At the heart of a small gimbal motor, a shaft joins the turning drum to two ball bearings in the fixed base. Three leads of 1.3 mm and a 1.13 mm coax must pass through its middle. 120 a year.

Distances from the drum's outer face, going inward:
- drum floor, 8 mm bore, 0 to 4; the drum must turn with the shaft;
- bearings 8 × 16 × 5 mm at 7 to 12 and 15 to 20, with spacers filling the gaps from 4 up to 23;
- 23 to 27 is free for whatever clamps this stack;
- sensor magnet ring, 8 mm bore, 27 to 29.

Outside the drum's face, a recess 12.3 mm wide and 4 mm deep is free.

The worst drive carries 0.67 kg, centred 70 mm outside the drum's face, at 9.6 g across the shaft in the aircraft's hardest landing. Damp air.

The leads set the bore: three side by side are 4 mm wide and the coax lies beside them, so 5 mm is needed. The bearings set the outside at 8 mm. That leaves a 1.5 mm wall to carry the bending.

The load is 0.67 × 9.6 × 9.81 = 63 N, acting 79.5 mm from the middle of the first bearing, or 5.0 N m. The tube's section modulus is 43 mm³, so it sees 117 MPa. Stainless 303 yields at about 240 MPa, so it bears that twice over; it turns well and does not rust.

A head 12 mm across and 1.5 thick bears on the drum's face and fits the recess. Under it the shaft is 0.03 mm oversize, a press fit that makes the drum turn with it; beyond the drum's floor it is a plain 8 mm for the bearings.

An M8 × 0.75 thread from 22 to 29 takes a thin nut that clamps the whole stack against the head. The fine pitch leaves about 1 mm of wall under the thread. The magnet ring slips over its end.

The leads twist and bend against both mouths of the bore as the drum turns, and a sharp edge would chafe through their insulation. Each mouth is therefore rounded to 0.5 mm.

The model, in OpenSCAD:

```openscad
// Drive spindle.

$fn = 96;

EDGE = 0.5;
DRUM_FLOOR = 4;
SPINDLE_D = 8;
SPINDLE_BORE = 5;
SPINDLE_MOUTH_R = 0.5;  // the leads bend over both mouths of the bore
SPINDLE_HEAD_D = 12;
SPINDLE_HEAD_T = 1.5;
SPINDLE_HEAD_EDGE = 0.3;
SPINDLE_L = 29;
SHAFT_PRESS = 0.03;

// A quarter circle of points around (x, y), counterclockwise from the angle start.
function quarter(x, y, r, start) =
    let (steps = $fn / 4)
    [for (k = [0:steps]) let (a = start + 90 * k / steps) [x + r * cos(a), y + r * sin(a)]];

// The half section of the spindle, from (radius, z) points.
SPINDLE = concat(
    quarter(SPINDLE_BORE / 2 + SPINDLE_MOUTH_R, -SPINDLE_HEAD_T + SPINDLE_MOUTH_R, SPINDLE_MOUTH_R, 180),
    [
        [SPINDLE_HEAD_D / 2 - SPINDLE_HEAD_EDGE, -SPINDLE_HEAD_T],
        [SPINDLE_HEAD_D / 2, -SPINDLE_HEAD_T + SPINDLE_HEAD_EDGE],
        [SPINDLE_HEAD_D / 2, 0],
        [(SPINDLE_D + SHAFT_PRESS) / 2, 0],
        [(SPINDLE_D + SHAFT_PRESS) / 2, DRUM_FLOOR - 0.5],
        [SPINDLE_D / 2, DRUM_FLOOR],
        [SPINDLE_D / 2, SPINDLE_L - EDGE],
        [SPINDLE_D / 2 - EDGE, SPINDLE_L]
    ],
    quarter(SPINDLE_BORE / 2 + SPINDLE_MOUTH_R, SPINDLE_L - SPINDLE_MOUTH_R, SPINDLE_MOUTH_R, 90)
);

module spindle() {
    rotate_extrude()
        polygon(SPINDLE);
}

spindle();
```
